The motor of a toy quadcopter drives its propeller through one 6:1 spur stage. This is the small gear on the motor shaft.

Datum: the motor's front face, distances measured along the shaft away from the motor, in mm.

- Shaft: plain steel, 1.00 diameter, ending at 4.2. The motor's 3 mm nose reaches 0.5.
- Mating wheel: 66 acetal teeth, module 0.3, 20° pressure angle, profile shift −0.3, axis 11.58 away. Its teeth lie from 1.9 to 3.9, and it floats up to 0.3 toward the motor.
- The wheel is slid into mesh along the shaft, from the free end.
- The gear, already on the motor's shaft, passes through a 5 mm hole.
- Torque 1.2 mN·m at peak; speed up to 34,800 rpm.
- It must run quietly without grease, and still grip in damp rooms.
- Four per craft, 200,000 a year.

A 6:1 ratio against 66 teeth means 11 teeth. That few would be undercut at 20°, so I shift the profile by +0.3, which removes most of the undercut and matches the wheel's −0.3. The tip diameter is 4.05 mm and passes the 5 mm hole.

Nylon runs quietly and dry against acetal, and moulding suits 200,000 a year. All the teeth lie in one mould half, so no parting line crosses them.

The gear is 2.8 mm long and covers the wheel's 2 mm face through its whole float. Its free end is chamfered by about 0.4 mm to lead the wheel's teeth into mesh.

It is pressed on, with a 0.95 mm bore. At peak the grip must carry 1.2 / 0.5 = 2.4 N at the shaft's surface. Over 7.9 mm² at a friction of 0.2 that takes 1.5 MPa. Nylon swells in damp, so the bore is held between 0.91 and 0.97 mm. A short cone at the motor's end guides the shaft in.

CAD program (CadQuery, mm):

```python
"""Pinion. Its free end is on z = 0, which lies 4.2 from the motor's front face; +Z points toward the motor."""

import math
import cadquery as cq

LEAD_IN = 0.3
MODULE = 0.3
PINION_TEETH = 11
SHIFT = 0.3
BACKLASH = 0.06
PRESSURE = 20
PINION_FACE = 2.8
PINION_PRESS = 0.05
PINION_CHAMFER = 0.4
MOTOR_SHAFT_D = 1


def tan(angle):
    return math.tan(math.radians(angle))


def polar(radius, angle):
    return radius * math.cos(math.radians(angle)), radius * math.sin(math.radians(angle))


def peg(d, z0, z1, angle):
    """A round boss or hole, d across at z0, that narrows toward z1 by the draft angle."""
    high = abs(z1 - z0)
    way = cq.Vector(0, 0, math.copysign(1, z1 - z0))
    return cq.Solid.makeCone(d / 2, d / 2 - high * tan(angle), high, cq.Vector(0, 0, z0), way)


def gear_outline(teeth, shift):
    """Involute teeth, the first centred on +X."""
    pitch = MODULE * teeth / 2
    base, tip, root = pitch * math.cos(math.radians(PRESSURE)), pitch + MODULE * (0.95 + shift), pitch - MODULE * (1.25 - shift)
    involute = lambda r: math.degrees(math.tan(a := math.acos(min(base / r, 1))) - a)
    thick = MODULE * (math.pi / 2 + 2 * shift * tan(PRESSURE)) - BACKLASH / 2
    half = lambda r: math.degrees(thick / 2 / pitch) + involute(pitch) - involute(r)
    flank, step = [root, (max(root, base) + tip) / 2, tip], 360 / teeth
    outline = cq.Workplane("XY").moveTo(*polar(root, -half(root)))
    for k in range(teeth):
        rising, falling = ([polar(r, k * step + side * half(r)) for r in flank] for side in (-1, 1))
        outline = (
            outline.threePointArc(rising[1], rising[2])
            .lineTo(*falling[2])
            .threePointArc(falling[1], falling[0])
            .lineTo(*polar(root, (k + 1) * step - half(root)))
        )
    return outline.close()


tip_d = MODULE * (PINION_TEETH + 2 + 2 * SHIFT)
bore = cq.Workplane("XY").circle((MOTOR_SHAFT_D - PINION_PRESS) / 2).extrude(PINION_FACE)

pinion = (
    gear_outline(PINION_TEETH, SHIFT)
    .extrude(PINION_FACE)
    .intersect(peg(tip_d - 2 * PINION_CHAMFER, 0, PINION_FACE, angle=-45))  # leads the teeth into mesh
    .cut(bore)
    .cut(peg(MOTOR_SHAFT_D + LEAD_IN, PINION_FACE, PINION_FACE - 0.4, angle=30))
)

result = pinion
```
